In a robot's rope winch, this bracket carries the worm gearmotor at one end of the drum and also hangs two thirds of the frame below, 137 N and 17 N·m in its own plane. Taking the drum's axis as datum, with y level and z up, a plate above rests at z 45 with M5 screws at y -36.5 and 103.5, and a deck below at z -40 with M4 screws at y 1.5 and 101.5. The reducer has a 45 mm pilot, 3 mm high, four screws M4 on a 55 mm circle at 45° to level, 14.5 N·m of peak torque and a 20 mm shaft that passes through. Three 6 mm rope-keeper rods end here, 40.3 mm from the axis at 75°, 200° and 310°. The drum shifts to within 1.5 mm of the inner face. Indoors; 120 a year.

Screws enter this piece from three sides, so I mill it from 6061-T6 plate rather than fold it. The thickness is 12 mm: an M5 thread in the edge then keeps 3.5 mm of metal on each side.

With only 1.5 mm left beside the drum, no screw head may stand out. The reducer's four screws are therefore countersunk into the inner face. At peak torque each takes 14.5 / 0.0275 / 4 = 132 N. The pilot's seat is 4 mm deep with a lead-in, and a 28 mm bore clears the shaft.

The rods sit in blind holes 7 mm deep, so they can't slide out through this side. The two M5 screws are 140 mm apart, and 17 N·m puts about 121 N on each, besides 70 N of weight. That is little, so a 56 × 60 mm window behind the motor saves about 110 g.

The part in FreeCAD (millimetres):

```python
"""Motor bracket."""

import math
import FreeCAD as App
import Part
from FreeCAD import Vector

RIGHT, UP = Vector(1, 0, 0), Vector(0, 0, 1)
LEFT = Vector(-1, 0, 0)
DOWN = Vector(0, 0, -1)
PITCH = {3: 0.5, 4: 0.7, 5: 0.8, 6: 1, 8: 1.25}
CLEAR = {3: 3.4, 4: 4.5, 5: 5.5, 6: 6.6, 8: 9}
SINK = 2.25  # a countersink for ISO 10642, in thread diameters
LEAD_IN = 0.5


def polar(across, count, start=45):
    turns = [math.radians(start + 360 * k / count) for k in range(count)]
    return [(across / 2 * math.cos(t), across / 2 * math.sin(t)) for t in turns]


PLATE_Z = 652
ROPE_R = 35.5  # to the rope's middle, as it lies in the groove
WINCH_Y, WINCH_Z = -ROPE_R, 607
SPLINE_D = 20
KEEPER_D, KEEPER_R, KEEPER_ANGLES, KEEPER_SEAT = 6, 40.3, (75, 200, 310), 7  # rods half a millimetre off the ropes; they also line this bracket up with the one at the drum's other end
BRACKET_T = 12
BRACKET_FRONT = -81
BRACKET_TOP_Y = (-72, 68)
BRACKET_FOOT_Y = (-34, 66)
LIFT_PILOT = 45
LIFT_PILOT_H = 3
LIFT_PCD = 55
DECK_Z = 561
DECK_T = 6
DECK_TOP = DECK_Z + DECK_T


def edges_along_x(shape):
    return [e for e in shape.Edges if abs(e.Vertexes[0].X - e.Vertexes[-1].X) > 1]


def holes(part, points, way, d, depth):
    for p in points:
        part = part.cut(Part.makeCylinder(d / 2, depth, Vector(*p), way))
    return part


def tapped(part, points, way, d, depth):
    """A blind thread, with its core hole three pitches deeper."""
    part = holes(part, points, way, d, depth)
    return holes(part, points, way, d - PITCH[d], depth + 3 * PITCH[d])


def countersunk(part, points, way, d, depth):
    part = holes(part, points, way, CLEAR[d], depth)
    for p in points:
        part = part.cut(Part.makeCone(SINK * d / 2, CLEAR[d] / 2, (SINK * d - CLEAR[d]) / 2, Vector(*p), way))
    return part


def lead_in(part, point, way, d):
    return part.cut(Part.makeCone(d / 2 + LEAD_IN, d / 2, LEAD_IN, Vector(*point), way))


def at_x(points, x):
    return [(x, y, z) for y, z in points]


def shifted(points, u, v):
    return [(a + u, b + v) for a, b in points]


KEEPERS = shifted([polar(2 * KEEPER_R, 1, angle)[0] for angle in KEEPER_ANGLES], WINCH_Y, 0)


def winch_bracket():
    """Its inner face lies on x = 0, and z is measured from the drum's axis, which lies at y = -35.5."""
    top, foot, mid = PLATE_Z - WINCH_Z, DECK_TOP - WINCH_Z, -BRACKET_T / 2

    def front_foot(edge):
        return edge.CenterOfMass.y < 0 and edge.CenterOfMass.z < 0

    part = Part.makeBox(BRACKET_T, 75 - BRACKET_FRONT, top - foot, Vector(-BRACKET_T, BRACKET_FRONT, foot))
    part = part.makeFillet(12, [e for e in edges_along_x(part) if front_foot(e)])
    part = part.makeFillet(2, [e for e in edges_along_x(part) if not front_foot(e)])

    window = Part.makeBox(2 * BRACKET_T, 56, 60, Vector(-BRACKET_T, 32 - 56 / 2, -60 / 2))
    part = part.cut(window.makeFillet(10, edges_along_x(window)))

    part = holes(part, at_x(KEEPERS, 0), LEFT, KEEPER_D, KEEPER_SEAT)
    part = tapped(part, [(mid, y, top) for y in BRACKET_TOP_Y], DOWN, 5, 12)
    return tapped(part, [(mid, y, foot) for y in BRACKET_FOOT_Y], UP, 4, 12)


def make_motor_bracket():
    bracket = winch_bracket()
    bracket = holes(bracket, [(0, WINCH_Y, 0)], LEFT, SPLINE_D + 8, BRACKET_T)
    bracket = holes(bracket, [(-BRACKET_T, WINCH_Y, 0)], RIGHT, LIFT_PILOT, LIFT_PILOT_H + 1)
    bracket = lead_in(bracket, (-BRACKET_T, WINCH_Y, 0), RIGHT, LIFT_PILOT)
    bracket = countersunk(bracket, at_x(shifted(polar(LIFT_PCD, 4), WINCH_Y, 0), 0), LEFT, 4, BRACKET_T)
    return bracket.removeSplitter()


result = make_motor_bracket()
Part.show(result)
```
